The padded shoulder straps of a worn support frame are soft foam between cloth and mesh. Webbing is sewn to their ends, and this part keeps the seam from tearing out.

- One is sewn to each face at both ends of each pad: eight per product, 24,000 a year.
- The pad is 52 mm wide, and its end corners have a 22 mm radius. A binding tape covers the outer 7 mm all round.
- Measured from the pad's end, 20 mm webbing overlaps one end by 34 mm, and 25 mm webbing overlaps the other by 42 mm. The same part must suit both.
- Allow a pull of 130 N in the webbing, along the pad.
- It lies against clothing, so it must stay thin and pliable, and it gets sweaty.

Foam and mesh hold stitches badly, so the webbing's pull has to go into a firm layer first. Woven cloth 0.5 mm thick does that and still bends with the pad. Across its full width, 130 N gives 130 / (37.6 × 0.5) = 7 MPa.

The binding sets the outline. Inside its 7 mm, the patch is 37.6 mm wide, which leaves 0.2 mm at each side. Its outer corners have a 15 mm radius, the pad's 22 mm less the tape. It reaches 52 mm from the pad's end, 10 mm past the longer webbing lap, so that the last row of stitches still lies on cloth. The inner corners are rounded to 2 mm.

With this outline one piece fits both ends and both faces. A single steel-rule die cuts all 24,000 a year. It is heated, and cuts polyester cloth one ply at a time, so that the edges fuse: the binding doesn't cover them, and cut cold they would fray towards the stitches.

The model, in build123d:

```python
"""Pad patch. Stitched on both faces of a pad's ends, inside the binding: it spreads the pull of the webbing.
x runs along the pad from the binding's inner edge, which lies 7 mm from the pad's end."""

import math
from build123d import *

PAD_HALF = 26
PAD_END = 22
PATCH_L = 45
TAPE_W, TAPE_T = 7, 0.5


def rounding(before, p, after, radius):
    """Start, middle and end of the arc that rounds a corner."""
    a, b = (before - p).normalized(), (after - p).normalized()
    half = math.radians(a.get_angle(b)) / 2
    return [p + a * (radius / math.tan(half)), p + (a + b).normalized() * (radius / math.sin(half) - radius), p + b * (radius / math.tan(half))]


def curve(points):
    """A line through two points, an arc through three, a spline through more."""
    if len(points) > 3:
        return Edge.make_spline(points, parameters=list(range(len(points))))
    return Edge.make_three_point_arc(*points) if len(points) == 3 else Edge.make_line(*points)


def outline(corners):
    """A face from its corners (u, v, radius)."""
    points = [Vector(c[0], c[1]) for c in corners]
    arcs = [rounding(points[k - 1], p, points[(k + 1) % len(points)], c[2]) if any(c[2:]) else [p] for k, (c, p) in enumerate(zip(corners, points))]
    spans = [span for arc, following in zip(arcs, arcs[1:] + arcs[:1]) for span in (arc, [arc[-1], following[0]])]
    face = Face(Wire([curve(span) for span in spans if len(span) > 1]))
    return face if face.normal_at().Z > 0 else -face


half = PAD_HALF - TAPE_W - 0.2
with BuildPart() as part:
    with BuildSketch():
        add(outline([(0.2, -half, PAD_END - TAPE_W), (PATCH_L, -half, 2), (PATCH_L, half, 2), (0.2, half, PAD_END - TAPE_W)]))
    extrude(amount=TAPE_T)

result = part.part
```
